Cover for the right-hand track of a small robot, to keep hands out. Sizes: x forward from the tracks' middle, y outward from the centreline, z up from the ground.
- Track: y 218 to 368, top at z 346.
- Inboard it hangs on 6 mm pegs, 11 long, on the hull wall at y 190: x −260, −60, 130, 310; z 335.
- Outboard, M5 posts end at y 377.5: x −312, −66, 281; z 261.
- Side face, M3 screws from inside: vent panel (243, 306), (167, 200); nameplate (−268, 290), (−108, 290).
- Top, y 285: foot pad, M3 at x 166, 262. Front guard, M4 at x 313, y 250 and 320; it starts at x 331 on top and 361 lower down.
- Two grab handles on the upper outer edge, M5 at x −228, −74, 137, 291; 200 N pull each.
- Above it is the cabinet's floor, at z 407: x −378 to 125, out to y 360.
- It comes off without disturbing the track.
- 100 a year.

One sheet can reach from the hull over the track and down its side, so the skirt is laser-cut from 2.5 mm S235 and bent five times. Steel of that thickness takes the handles' pull and holds the guard's M4 threads.

The inner flange has four 6.4 mm holes that hang on the pegs. Only the three outer screws then have to come out. The skirt slides 11 mm outward, off the pegs, and lifts 21 mm so that the flange can cross the track; the cabinet leaves 22 mm for that. Both shoulders slope at 45°, and the outer one gives the handles a flat seat. The top's underside is 36.5 mm above the track, and the side face 9.5 mm outside it.

Slots along the outer bends take away about half of the length to be bent. The hem turns in by 15°, which stiffens the long lower edge. The front edge is stepped to meet the guard. Three slanted gills and an 8 mm eye are cut in the side face. The gills are 6 mm wide, measured square to their long sides (7.8 × cos 40°). The track runs 12 mm behind the outer face, and ISO 13857 asks for 10 mm behind a slot of 6 mm and 5 mm behind a round hole of 8 mm. Gills of 13.8 mm and an eye of 19 mm would let fingers reach the track: they need 120 mm.

The model, in CadQuery:

```python
"""Right skirt. x and z are the brief's; y points left here, so the brief's outward y is negative."""

from itertools import accumulate
from math import atan2, degrees, dist, radians, tan
import cadquery as cq

HULL_Y = 190
SKIRT_T, SKIRT_Y, SKIRT_TOP, SKIRT_KNEE, SKIRT_HEM, SKIRT_LOW = 2.5, 380, 385, 355, 172, 132
FENDER_SLOPE = SKIRT_TOP - SKIRT_KNEE  # both shoulders of a fender slope at 45 degrees
SKIRT_PATH = [(-HULL_Y, 326), (-HULL_Y, SKIRT_KNEE), (-HULL_Y - FENDER_SLOPE, SKIRT_TOP), (FENDER_SLOPE - SKIRT_Y, SKIRT_TOP), (-SKIRT_Y, SKIRT_KNEE), (-SKIRT_Y, SKIRT_HEM), (-369, SKIRT_LOW)]
SKIRT_X, FENDER_X, SKIRT_STEP = (-336, 386), (-303, 331), 361  # the guard fills the step in the skirt's front edge
SKIRT_POSTS = [(-312, 261), (-66, 261), (281, 261)]
SKIRT_PEG_X, SKIRT_PEG_Z, SKIRT_PEG = (-260, -60, 130, 310), 335, (6, 16)  # a skirt hangs on pegs, and comes off by its three outer screws
RELIEFS, HEM_RELIEF = [(-205, -100), (-21, 84), (162, 268)], (-90, 120)
GILLS, GILL_TOP, GILL_W, GILL_LEAN = [(24, 42), (85, 63), (148, 83)], 308, 7.8, 40  # x at the top, height; the width is level, and makes 6 square to the long sides, which keeps fingers out
EYE_AT, EYE_D = (340, 338), 8  # no wider, for the same reason
GRILLE_AT, GRILLE_SCREWS = (205, 253), [(38, 53), (-38, -53)]
NAMEPLATE_AT = (-188, 290)
NAMEPLATE_SCREWS = [(-80, 0), (80, 0)]
PAD_X = 214
PAD_SCREWS = [(-48, 0), (48, 0)]
HANDLE_X = (-151, 214)
HANDLE_L = 166
HANDLE_LEG = 12
HANDLE_RUN = 22
GUARD_SCREWS = [(313, -35), (313, 35)]
CLEAR = {3: 3.4, 4: 4.5, 5: 5.5, 6: 6.6, 8: 9, 10: 11}


def plus(a, b):
    return (a[0] + b[0], a[1] + b[1])


def plate(points, t):
    """A flat plate through (x, y) or (x, y, size): a corner with a size is rounded."""
    body = cq.Workplane("XY").polyline([p[:2] for p in points]).close().extrude(t)
    for x, y, size in (p for p in points if len(p) > 2):
        body = body.edges(cq.selectors.NearestToPointSelector((x, y, t / 2))).fillet(size)
    return body


def runs_of(path):
    """How far along a bent sheet's section each corner lies."""
    return [0, *accumulate(dist(a, b) for a, b in zip(path, path[1:]))]


def band(blank, low, high):
    """The part of a blank between two runs."""
    return blank.intersect(cq.Workplane("XY").box(4000, high - low, 20, centered=(True, False, True)).translate((0, low, 0)))


def fold(blank, path, t):
    """Bends a blank, a plate laid out as (x, run), along a section (y, z) that turns left. The metal lies left of the path; the inside radius is t."""
    runs, outer = runs_of(path), 2 * t
    headings = [degrees(atan2(b[1] - a[1], b[0] - a[0])) for a, b in zip(path, path[1:])]
    turns = [(b - a) % 360 for a, b in zip(headings, headings[1:])]
    setback = [-20, *[outer * tan(radians(a) / 2) for a in turns], -20]
    sheet = cq.Workplane("XY")
    for k, heading in enumerate(headings):
        low, high = runs[k] + setback[k], runs[k + 1] - setback[k + 1]
        at = cq.Location((0, *path[k]), (1, 0, 0), heading) * cq.Location((0, -runs[k], 0))
        sheet = sheet.union(cq.Workplane(obj=band(blank, low, high).val().moved(at)))
        if k < len(turns):
            for strip in band(blank, runs[k + 1], runs[k + 1] + 0.01).solids().vals():
                box = strip.BoundingBox()
                bend = (
                    cq.Workplane("XZ", origin=(0, high, 0))
                    .polyline([(box.xmin, 0), (box.xmax, 0), (box.xmax, t), (box.xmin, t)])
                    .close()
                    .revolve(turns[k], (0, outer), (1, outer))
                )
                sheet = sheet.union(cq.Workplane(obj=bend.val().moved(at)))
    return sheet


SKIRT_RUNS = runs_of(SKIRT_PATH)


def down_skirt(x, z, *size):
    """A point of the skirt's upright face, in the blank."""
    return (x, SKIRT_RUNS[4] + SKIRT_KNEE - z, *size)


def along_fender(x, y):
    """A point of the skirt's top, y out from its middle."""
    return (x, (SKIRT_RUNS[2] + SKIRT_RUNS[3]) / 2 + y)


HANDLE_SCREWS = [(x + way * (HANDLE_L - HANDLE_LEG) / 2, SKIRT_RUNS[3] + HANDLE_RUN) for x in HANDLE_X for way in (-1, 1)]
TRIM_SCREWS = [*[down_skirt(*plus(GRILLE_AT, p)) for p in GRILLE_SCREWS], *[down_skirt(*plus(NAMEPLATE_AT, p)) for p in NAMEPLATE_SCREWS], *[along_fender(PAD_X + dx, dy) for dx, dy in PAD_SCREWS]]


def skirt_blank():
    r = SKIRT_RUNS
    return plate([(FENDER_X[0], 0, 4), (SKIRT_STEP, 0, 4), (SKIRT_STEP, r[1] + 3), (FENDER_X[1], r[2] - 3), (FENDER_X[1], r[3] + 3), (SKIRT_STEP, r[4] - 3), (SKIRT_STEP, r[4] + 2.5), (SKIRT_X[1], r[4] + 2.5),
                  (SKIRT_X[1], r[4] + 5), (233, r[5]), (198, r[6], 25), (-94, r[6], 60), down_skirt(SKIRT_X[0], 203, 28), (SKIRT_X[0], r[4] - 3), (FENDER_X[0], r[3] + 3)], SKIRT_T)


def make_right_skirt():
    blank = skirt_blank()
    for (start, end), run in [*[(span, SKIRT_RUNS[k]) for span in RELIEFS for k in (3, 4)], (HEM_RELIEF, SKIRT_RUNS[5])]:  # relief slots along the bends
        blank = blank.cut(cq.Workplane("XY").center((start + end) / 2, run).rect(end - start, 4.2).extrude(SKIRT_T))
    for x, high in GILLS:
        back = high * tan(radians(GILL_LEAN))
        blank = blank.cut(plate([down_skirt(x, GILL_TOP, 1.5), down_skirt(x + GILL_W, GILL_TOP, 1.5), down_skirt(x + GILL_W - back, GILL_TOP - high, 1.5), down_skirt(x - back, GILL_TOP - high, 1.5)], SKIRT_T))
    for d, points in [
        (EYE_D, [down_skirt(*EYE_AT)]),
        (CLEAR[5] + 0.5, [down_skirt(*p) for p in SKIRT_POSTS] + HANDLE_SCREWS),
        (CLEAR[3], TRIM_SCREWS),
        (SKIRT_PEG[0] + 0.4, [(x, SKIRT_PEG_Z - SKIRT_PATH[0][1]) for x in SKIRT_PEG_X]),
        (4, [along_fender(*p) for p in GUARD_SCREWS]),
    ]:
        blank = blank.cut(cq.Workplane("XY").pushPoints(points).circle(d / 2).extrude(SKIRT_T))
    return fold(blank, SKIRT_PATH, SKIRT_T)


result = make_right_skirt()
```
